A force-feedback arm hangs from the top plate of a small cage. Posts at the four corners join that plate to the foot plate.

- The plates' inner faces are 284 mm apart, and must be parallel.
- Each plate is 8 mm thick and has one M8 screw per post, on the post's centre line. The screw reaches 12 mm into the post.
- Post centres stand 223 mm apart one way and 332 mm the other. A section up to 40 mm square clears the arm's base.
- Worst load on one post: about 200 N along it, either way, and 35 N across it.
- Dry indoor use, in view of the user.
- 160 a year. The shop wants as few operations as possible.

The post is a spacer that must also resist being pushed over, so a square section with broad ends suits it better than a thin rod. I take stock 30 x 30 mm aluminium profile with 8 mm slots and saw it to 284 mm.

Its core hole is 6.8 mm, the tapping size for M8. Nothing needs drilling: each end is tapped 16 mm deep, 4 mm more than the screw reaches.

If both ends stay square, 35 N across the post bends it with 35 x 142 = 5 N m at each plate. Over the 15 mm from screw to edge that is about 330 N of extra pull, which an M8 screw takes easily.

The saw cut must be square and the four lengths alike, since they set how parallel the plates lie. The slots come with the profile.

The part in build123d (millimetres):

```python
"""Post."""

from build123d import *

POST_LENGTH = 284
POST_CORE = 6.8
Z = Vector(0, 0, 1)
O = Vector(0, 0, 0)
UP = (Align.CENTER, Align.CENTER, Align.MIN)
THREAD_PITCH = {2: 0.4, 2.5: 0.45, 3: 0.5, 4: 0.7, 5: 0.8, 6: 1, 8: 1.25}
HOLES = []


def frame(at, way, x=None):
    """A place whose z points along way."""
    return Location(Plane(Vector(at), x_dir=x, z_dir=way))


def boss(at, way, d, length, mode=Mode.ADD):
    with Locations(frame(at, way)):
        Cylinder(d / 2, length, align=UP, mode=mode)


def hole(kind, at, way, d, depth, through=True, **more):
    HOLES.append(dict(kind=kind, at=Vector(at), way=Vector(way).normalized(), d=d, depth=depth, through=through, **more))
    boss(at, way, d, depth, Mode.SUBTRACT)


def tapped(at, way, d, depth, through=False, pitch=None):
    pitch = pitch or THREAD_PITCH[d]
    pilot = depth if through else depth + 2 * pitch
    hole("tap", at, way, d, depth, through, pitch=pitch, pilot=pilot)
    if not through:
        boss(at, way, round(d - pitch, 1 if d > 3 else 2), pilot, Mode.SUBTRACT)


def post_outline():
    side = [(15, -14), (15, -4.1), (12.8, -4.1), (12.8, -8.25), (10.5, -8.25), (6, -3.75), (6, 3.75), (10.5, 8.25), (12.8, 8.25), (12.8, 4.1), (15, 4.1), (15, 14)]  # 30 x 30 profile, slot 8
    return [tuple(Vector(p).rotate(Axis.Z, 90 * k))[:2] for k in range(4) for p in side]


with BuildPart() as part:
    with BuildSketch():
        Polygon(*post_outline(), align=None)
        Circle(POST_CORE / 2, mode=Mode.SUBTRACT)
    extrude(amount=POST_LENGTH)
    tapped(O, Z, 8, 16, through=True)
    tapped(Z * POST_LENGTH, -Z, 8, 16, through=True)

result = part.part
```
